A foam router has a 4 m table made of long strips. Crosswise members carry the strips between two long steel sills. Design one member.

- The sills' facing sides are vertical, 2340 mm apart and 200 mm high, with 24 mm corner radii. The member's top is level with theirs. The floor lies 320 mm below that top.
- 21 strips cross it at 110 mm pitch, symmetrical about mid-span. Each is held by one M8 screw from above, through a 6 mm strip floor, on the member's centreline.
- Some strips end 30 mm past the screw line and need flat support up to there.
- Worst load: 4.4 kN spread along the span. Sag under 0.3 mm.
- Indoor workshop with foam dust. The sills are weldable mild steel.
- 270 a year.

The member is a short, lightly loaded beam, so stiffness and a flat top decide it. I use S235 hollow section, 100 x 200 x 8 mm, sawn to 2340 mm and welded between the sills. It matches their height, so both tops come level. The sills' corner radii leave 152 mm of flat face, so the welds run up the member's two sides.

Taken as simply supported, 4.4 kN gives 1.29 kN m. That is about 6 MPa and 0.16 mm of sag.

The tube's outer corners have a 16 mm radius, which leaves a flat 68 mm wide. That is 34 mm each side of the screws, enough for the strip ends at 30 mm. Cold-formed tube may have corners of up to 24 mm, so the order limits them to 20 mm.

The 8 mm wall takes an M8 thread one diameter long, so no nuts or inserts are needed inside a closed tube. The 21 holes are drilled and tapped after welding, so weld shrinkage doesn't spoil their pitch. The sawn ends get a 0.3 mm chamfer.

CAD program (CadQuery, mm):

```python
"""Cross member."""

import cadquery as cq

EDGE_BREAK = 0.3  # pieces within a hand's reach that are too large to tumble have their cut edges dressed by hand
FRAME_H = 200
SILL_W = 300
SILL_X = 1320
MEMBER_W = 100
MEMBER_WALL = 8
MEMBER_L = 2 * SILL_X - SILL_W
STRIP_PITCH = 110
STRIP_COUNT = 21


def box_tube(length, width, height, wall):
    outer = cq.Workplane("XY").box(length, width, height).edges("|X").fillet(2 * wall)
    inner = (
        cq.Workplane("XY")
        .box(length, width - 2 * wall, height - 2 * wall)
        .edges("|X")
        .fillet(wall)
    )
    return outer.cut(inner)


def break_ends(bar, axis):
    """Chamfers the edges round the two faces of a bar or tube that lie at its ends along the axis."""
    return bar.faces(f"<{axis} or >{axis}").edges().chamfer(EDGE_BREAK)


CROSS_MEMBER_HOLES = {"strip": 8}

member = break_ends(box_tube(MEMBER_L, MEMBER_W, FRAME_H, MEMBER_WALL), "X")
member = (
    member.copyWorkplane(cq.Workplane("XY", origin=(0, 0, FRAME_H / 2)))
    .rarray(STRIP_PITCH, 1, STRIP_COUNT, 1)
    .circle(CROSS_MEMBER_HOLES["strip"] / 2)
    .cutBlind(-MEMBER_WALL)
)

result = member
```
